Six small coil springs keep the rear bearings of a spindle loaded, and this standing part passes their force on. Take the rear face of the last bearing as zero and measure rearward.

- Bearing outer ring: 55 mm outside, 48 mm inside. It may move 0.15 mm along the axis as the shaft warms, and must be pushed evenly.
- Springs: 6 mm across, on a 56 mm circle, each 11.6 N/mm and compressed by 4 mm. They end at 3 mm.
- Bearing seat: a 63.2 mm recess round the part, whose floor lies 1 mm ahead of zero.
- Rear cap: its face is at 4 mm.
- A locknut, 45 mm across, turns inside at up to 24,000 rpm.
- We build 1,500 spindles a year, with one in each.

The springs sit on a 28 mm radius and the bearing's ring ends at 27.5, so about half of each spring would hang over the edge. A flat ring between them catches the springs whole and spreads their 6 × 11.6 × 4 = 280 N round the bearing.

It is 63 mm outside and 49 mm inside. That covers the springs, which reach from 25 to 31 mm radius, and leaves 2 mm to the turning locknut. The recess centres it with 0.1 mm a side, loose enough to slide.

At 3 mm thick it has 1 mm free to the cap behind and 1 mm to the recess's floor in front, far more than the 0.15 mm that the bearing moves. So the springs always press on the bearing and the ring never bottoms.

The load is light and nothing rubs at speed, so plain turned 42CrMo4 will do, without hardening.

CAD program (OpenSCAD, mm):

```openscad
// Preload ring.

$fn = 192;

REAR_OD = 55;
PRELOAD_D = 63;
PRELOAD_T = 3;


// A turned ring with its square edges broken.
module ring(outer, inner, length, edge) {
    ro = outer / 2;
    ri = inner / 2;
    rotate_extrude()
        polygon([
            [ri + edge, 0],
            [ro - edge, 0],
            [ro, edge],
            [ro, length - edge],
            [ro - edge, length],
            [ri + edge, length],
            [ri, length - edge],
            [ri, edge]
        ]);
}


ring(PRELOAD_D, REAR_OD - 6, PRELOAD_T, 0.3);
```
